The body of a one-seat aircraft needs a smooth cover on its right side, from beside the seat to behind it. It carries only itself and two fairings. x runs aft, y right, z up from the ground.

- Ends: butt joints with the next panels at x −60 and x 600, filled and painted over.
- Edges: the left half at y 0, with 0.6 mm of filler; the deck and rear wall, which come off for service, on a dry 0.3 mm gasket.
- Outer lines (keel z; half width and its z): x −70: 209; 444 at 612. x 246: 272; 425 at 675. x 546: 383; 381 at 773, crown 1353.
- Openings: 114 mm circles at x 463, z 1216 and x 503, z 1225 for an arm; 70 mm at x 386, z 392 for a leg; 30 mm at x 562, z 1223 for an aerial. Two fairings, glued to the skin, cover them: one over arm and aerial, one over the leg's.
- Belly: twelve 32 mm air outlets from x 10, y 122 at 42 mm pitch, four along; 35 mm pipe holes at (−9, 307) and (190, 211).
- Frame: a bulkhead at x 434 ends 5 mm short of the panel's inner face; rubber channels on its edge are glued to the panel.
- Batteries lie behind it. Thirty a year.

A large, double-curved cover without structural load suits vacuum forming: one simple former serves 30 panels a year. The sheet is flame-retardant ABS because of the batteries, 2.6 mm thick after forming.

Forming gives the surface but no accurate edges. All edges and openings are therefore routed afterwards. Each end is cut 0.1 mm short of its joint and the centre edge 0.3 mm short, which leaves room for filler. The upper edge follows the underside of deck and rear wall, less the gasket.

The two 114 mm circles overlap into one long opening, since the arm leaves the body at a slant. The aerial's hole breaks into its rear end by about 12 mm, under the same fairing. Openings for arm, leg and aerial are cut square to the skin. Those in the belly are cut vertically, in line with the pipes and air.

The panel has no ribs or moulded fixings. Its curvature stiffens it. Its ends and centre edge can be bonded to the next panels from inside, and its inner face to the bulkhead's rubber channels. The upper edge stays dry, so that deck and rear wall come off.

The model, in CadQuery:

```python
"""Right waist shell."""

import math
import cadquery as cq


def sin(a):
    return math.sin(math.radians(a))


def cos(a):
    return math.cos(math.radians(a))


POD = [
    (-1490, 670, 0, 670, 0, 670, 670, 0, 0),
    (-1454, 600, 60, 622, 84, 666, 722, 6, 0),
    (-1349, 498, 124, 545, 167, 656, 799, 12, 0),
    (-1180, 402, 203, 488, 255, 645, 920, 18, 0),
    (-955, 316, 297, 455, 338, 629, 1076, 24, 0),
    (-686, 246, 380, 428, 401, 614, 1229, 26, 0),
    (-386, 209, 428, 403, 437, 605, 1346, 26, 0),
    (-70, 209, 426, 402, 444, 612, 1404, 26, 0),
    (246, 272, 383, 444, 425, 675, 1406, 26, 0),
    (546, 383, 316, 527, 381, 773, 1353, 26, 0),
    (815, 515, 245, 632, 316, 854, 1265, 24, 36),
    (1040, 643, 178, 727, 240, 903, 1174, 22, 88),
    (1209, 750, 116, 806, 160, 928, 1099, 19, 130),
    (1314, 820, 58, 856, 80, 941, 1052, 14, 156),
    (1350, 848, 16, 876, 24, 945, 1036, 7.5, 150),
]
FIN = [(2.8, 0), (1.6, 0.03), (1.15, 0.2), (1, 0.6), (0.85, 0.95), (0.4, 1), (0, 1)]  # its flank: share of thickness, share of rise
NOSE, TAIL = -1488, 1346
CHINE = 6  # the chine's place among a section's points
SKIN = 2.6
SPLICES, SPLICE_GAP = (-60, 600), 0.2  # each side is three panels that fit the former and the router; their joints are filled and painted over
SEAM_GAP, BEDDING = 0.6, 0.3  # filler between the halves, the gasket under the deck
SILL_START, SILL_SLOPE = (-1450, 786), 6
SILL = [(1240, 0), (56, 660), (50, 0), (65, 180), (420, 0)]
DECK_T = 1.5


def pod_row(t):
    """The pod's lines at t, which counts rows from the nose."""
    k = min(int(t), len(POD) - 2)
    first = (POD[1][0], *(2 * a - b for a, b in zip(POD[0][1:], POD[1][1:])))
    last = (POD[-2][0], *(2 * a - b for a, b in zip(POD[-1][1:], POD[-2][1:])))
    s = t - k
    return [b + s * (c - a + s * (2 * a - 5 * b + 4 * c - d + s * (3 * (b - c) + d - a))) / 2 for a, b, c, d in zip(*[first, *POD, last][k:k + 4])]


def solve(f, lo, hi):
    """Where f changes its sign between lo and hi."""
    below = f(lo) < 0
    for _ in range(32):
        mid = (lo + hi) / 2
        lo, hi = (mid, hi) if (f(mid) < 0) == below else (lo, mid)
    return lo


def pod_station(x):
    return solve(lambda t: pod_row(t)[0] - x, 0, len(POD) - 1)


def pod_net(t):
    """The points that shape half a section, from keel to crown."""
    x, keel, cy, cz, by, bz, crown, fin, rise = pod_row(t)
    belly = [(cy * s, keel + (cz - keel) * s ** 2.4) for s in (0, 0.1, 0.3, 0.5, 0.7, 0.9, 1)]
    side = [(by - (by - cy) * s ** 2.4, bz - (bz - cz) * s) for s in (0.87, 0.62, 0.37, 0.12)]
    roof = lambda y: bz + (crown - bz) * math.sqrt(1 - (y / by) ** 1.9)
    arc = math.acos(FIN[0][0] * fin / by)
    upper = [(y, roof(y)) for y in (by * math.cos(arc * (k + 0.5) / 10.5) for k in range(10))]
    ridge = [(fin * f, roof(fin * max(f, 0.4)) + max(rise, 0) * h) for f, h in FIN]
    return [cq.Vector(x, y, z) for y, z in belly + side + upper + ridge]


def pod_inset(t, wall):
    net, ahead, out = pod_net(t), pod_net(t + 0.001), []
    for k, (p, q) in enumerate(zip(net, ahead)):
        legs = [b - a for a, b in zip(net[max(k - 1, 0):k + 1], net[max(k, 1):k + 2])]
        m, n = ((q - p).cross(leg).normalized() for leg in (legs[0], legs[-1]))
        out.append(p + (m + n) * (wall / (1 + m.dot(n))))
    return out


def pod_points(x, wall=0):
    """The same points at x, for a surface that lies wall inside the skin."""
    if not wall:
        return [cq.Vector(x, p.y, p.z) for p in pod_net(pod_station(x))]
    nets = [pod_inset(pod_station(x + d), wall) for d in (-wall, 0, wall)]
    share = lambda p, three: math.prod((x - q.x) / (p.x - q.x) for q in three if q is not p)
    return [cq.Vector(x, sum(p.y * share(p, three) for p in three), sum(p.z * share(p, three) for p in three)) for three in zip(*nets)]


def fair(points):
    """A quadratic B-spline with even knots and these points as its poles."""
    spans = len(points) - 2
    edge = cq.Edge.makeSpline([points[0], points[len(points) // 2], points[-1]], parameters=[0, spans / 2, spans])
    curve = edge._geomAdaptor().BSpline()
    for knot in range(1, spans):
        curve.InsertKnot(knot)
    for n, p in enumerate(points, 1):
        curve.SetPole(n, p.toPnt())
    return edge


def pod_point(x, known, value):
    """The point of the section at x whose "z" has that value, or the point of its belly whose "y" has it."""
    p = pod_points(x)
    curves = [fair(p[:CHINE + 1]), fair(p[CHINE:])]
    at = lambda u: curves[u > 1].positionAt(u - (u > 1))
    axis = "xyz".index(known)
    return at(solve(lambda u: at(u).toTuple()[axis] - value, 0, 2 if known == "z" else 1))


def stations(first, last, count):
    a, b = pod_station(first), pod_station(last)
    return [pod_row(a + (b - a) * k / count)[0] for k in range(count + 1)]


def pod_half(wall=0):
    """The right half of the pod as a solid; with a wall, the room inside, which reaches past the middle."""
    sections = []
    for x in stations(NOSE + wall, TAIL - wall, 34):
        p = pod_points(x, wall)
        p[0], p[-1] = (cq.Vector(x, -4 if wall else 0, q.z) for q in (p[0], p[-1]))
        sections.append(cq.Wire.assembleEdges([fair(p[:CHINE + 1]), fair(p[CHINE:]), cq.Edge.makeLine(p[-1], p[0])]))
    return cq.Workplane(obj=cq.Solid.makeLoft(sections))


def sill_ends():
    ends = [0]
    for size, radius in SILL:
        ends.append(ends[-1] + (math.radians(size) * radius if radius else size))
    return ends


def sill_at(s, off=0):
    """x and z at s along the deck's face, off toward the canopy."""
    (x, z), heading = SILL_START, -SILL_SLOPE
    for (_, radius), a, b in zip(SILL, sill_ends(), sill_ends()[1:]):
        run = min(max(s - a, 0), b - a)
        turn = math.degrees(run / radius) if radius else 0
        chord = 2 * radius * sin(turn / 2) if radius else run
        x, z, heading = x + chord * cos(heading + turn / 2), z + chord * sin(heading + turn / 2), heading + turn
    return x - off * sin(heading), z + off * cos(heading)


def above_sill(off):
    """All that lies more than off on the canopy's side of the deck's face."""
    ends, at = sill_ends(), lambda s: sill_at(s, off)
    space = cq.Workplane("XZ").moveTo(*at(0))
    for (_, radius), a, b in zip(SILL, ends, ends[1:]):
        space = space.threePointArc(at((a + b) / 2), at(b)) if radius else space.lineTo(*at(b))
    return space.lineTo(at(0)[0], at(ends[-1])[1]).close().extrude(600, both=True)


SHELL_HOLES = [(562, 1223, 30), (463, 1216, 114), (503, 1225, 114), (386, 392, 70)]  # under the fairings, square to the skin: x, z, diameter
VENT_D, VENT_PITCH = 32, 42
BAY_OUTLET = (10, 122, 4, 3)
PACKS = [(-49, 307, 0), (190, 171, 90)]
BURST_X = 40
PIPE_D = 32


def skin_place(x, z):
    """On the skin, with z square to it and outward."""
    at, ahead, above = (pod_point(x + dx, "z", z + dz) for dx, dz in ((0, 0), (1, 0), (0, 1)))
    return cq.Plane(at, ahead - at, (above - at).cross(ahead - at))


x, y, along, across = BAY_OUTLET
VENTS = [(x + i * VENT_PITCH, y + j * VENT_PITCH) for i in range(along) for j in range(across)]
BURSTS = [(x + BURST_X * cos(turn), y + BURST_X * sin(turn)) for x, y, turn in PACKS]
BELLY_HOLES = [*((x, y, VENT_D) for x, y in VENTS), *((x, y, PIPE_D + 3) for x, y in BURSTS)]


def belly_z(x, y):
    return pod_point(x, "y", y).z


# the panel's share of the right half, between its splices
length = SPLICES[1] - SPLICES[0] - SPLICE_GAP
room = (
    cq.Workplane("XY")
    .box(length, 600, 1600, centered=False)
    .translate((SPLICES[0] + SPLICE_GAP / 2, SEAM_GAP / 2, 0))
)

panel = (
    pod_half()
    .intersect(room)
    .cut(pod_half(SKIN))
    .cut(above_sill(-DECK_T - BEDDING))
)

for x, z, d in SHELL_HOLES:
    panel = panel.cut(cq.Workplane(skin_place(x, z)).circle(d / 2).extrude(30, both=True))

for x, y, d in BELLY_HOLES:
    panel = panel.cut(cq.Workplane("XY", origin=(x, y, belly_z(x, y))).circle(d / 2).extrude(40, both=True))

result = panel
```
